The back of a mains-powered bench station needs a closing panel that carries the supply connection and lets warm air out. Positions are in mm from its middle, seen from behind.

1. It is clamped on a case end of 96 × 133, corner radii 9 (top) and 4 (bottom), with a side groove 2.8 deep at y +32 on both sides, flanks 20°. M3 screws pass at (±43.8, +60.2) and (±43.8, −61.8).
2. The bezel in front leaves 81.5 × 116.5 open.
3. A snap-in C14 inlet needs a 27.4 × 31.4 cut-out at (16, 20); a snap-in rocker needs 13 × 19.2 at (−22, 20). Both grip 1.2, coat included.
4. An M4 earth stud is welded inside at (16, −10).
5. A transformer and power semiconductors heat the air inside. There is no fan, and no finger may reach live parts.
6. Yearly need: 50,000.

A welded earth stud and a 1.2 mm grip point to 1 mm DC01 steel with 0.2 mm left for the powder coat. The panel is pierced and blanked in a progressive die, and coated after welding with the earth seat kept bare.

Without a fan the air has to move by its own warmth, so there are two rows of vents, 48 mm above and below the middle: cool air can enter low and warm air leave high. Each row has eleven slots of 2.5 × 16 mm; both rows together open about 850 mm². A finger cannot enter a 2.5 mm slot, and the 3.5 mm webs between slots are easy to pierce.

The inlet and rocker cut-outs have 0.5 mm corner radii, which spare the punches. The outline stays 0.2 mm inside the case's edge, and the screw holes are 3.6 mm.

CAD program (CadQuery, mm):

```python
"""Rear panel."""

from math import cos, radians, tan
import cadquery as cq

WIDTH, HEIGHT = 100, 137
TOP_R, BOTTOM_R = 11, 6
GROOVE_Y, GROOVE_APEX, GROOVE_FLANK, GROOVE_R, GROOVE_BLEND = 32, 4.5, 20, 27, 10
CORNERS = [(x, y) for x in (-43.8, 43.8) for y in (60.2, -61.8)]
M3_CLEAR = 3.6
SHEET, PANEL_INSET, CUT_R = 1, 2.2, 0.5
ROCKER_CUT = (13, 19.2)
INLET_AT, INLET_CUT = (16, 20), (27.4, 31.4)  # IEC 60320 C14 snap-in cut-out
MAINS_ROCKER = (-22, 20)
VENT, VENT_PITCH, VENT_COUNT, VENT_ROWS = (2.5, 16), 6, 11, (48, -48)


def outline(inset):
    """Corners (x, y, radius) of the housing's section, so far inside the bezel's edge."""
    x, y, a = WIDTH / 2 - inset, HEIGHT / 2 - inset, radians(GROOVE_FLANK)
    deep = GROOVE_APEX + inset / cos(a) - inset
    half = deep / tan(a)
    right = [(x, -y, BOTTOM_R - inset), (x, GROOVE_Y - half, GROOVE_BLEND - inset), (x - deep, GROOVE_Y, GROOVE_R + inset),
             (x, GROOVE_Y + half, GROOVE_BLEND - inset), (x, y, TOP_R - inset)]
    return right + [(-x, y, r) for x, y, r in reversed(right)]


def rounded(corners):
    plate = cq.Workplane("XY").polyline([c[:2] for c in corners]).close().extrude(SHEET)
    for x, y, r in corners:
        plate = plate.edges("|Z").edges(cq.selectors.NearestToPointSelector((x, y, SHEET / 2))).fillet(r)
    return plate


def vents():
    return [((k - (VENT_COUNT - 1) / 2) * VENT_PITCH, y) for y in VENT_ROWS for k in range(VENT_COUNT)]


panel = rounded(outline(PANEL_INSET))
for at, size in ((INLET_AT, INLET_CUT), (MAINS_ROCKER, ROCKER_CUT)):
    opening = cq.Workplane("XY").center(*at).rect(*size).extrude(SHEET).edges("|Z").fillet(CUT_R)
    panel = panel.cut(opening)

panel = (
    panel.faces(">Z").workplane(origin=(0, 0, 0))
    .pushPoints(vents()).slot2D(VENT[1], VENT[0], 90).cutThruAll()
)
panel = (
    panel.faces(">Z").workplane(origin=(0, 0, 0))
    .pushPoints(CORNERS).hole(M3_CLEAR)
)

result = panel
```
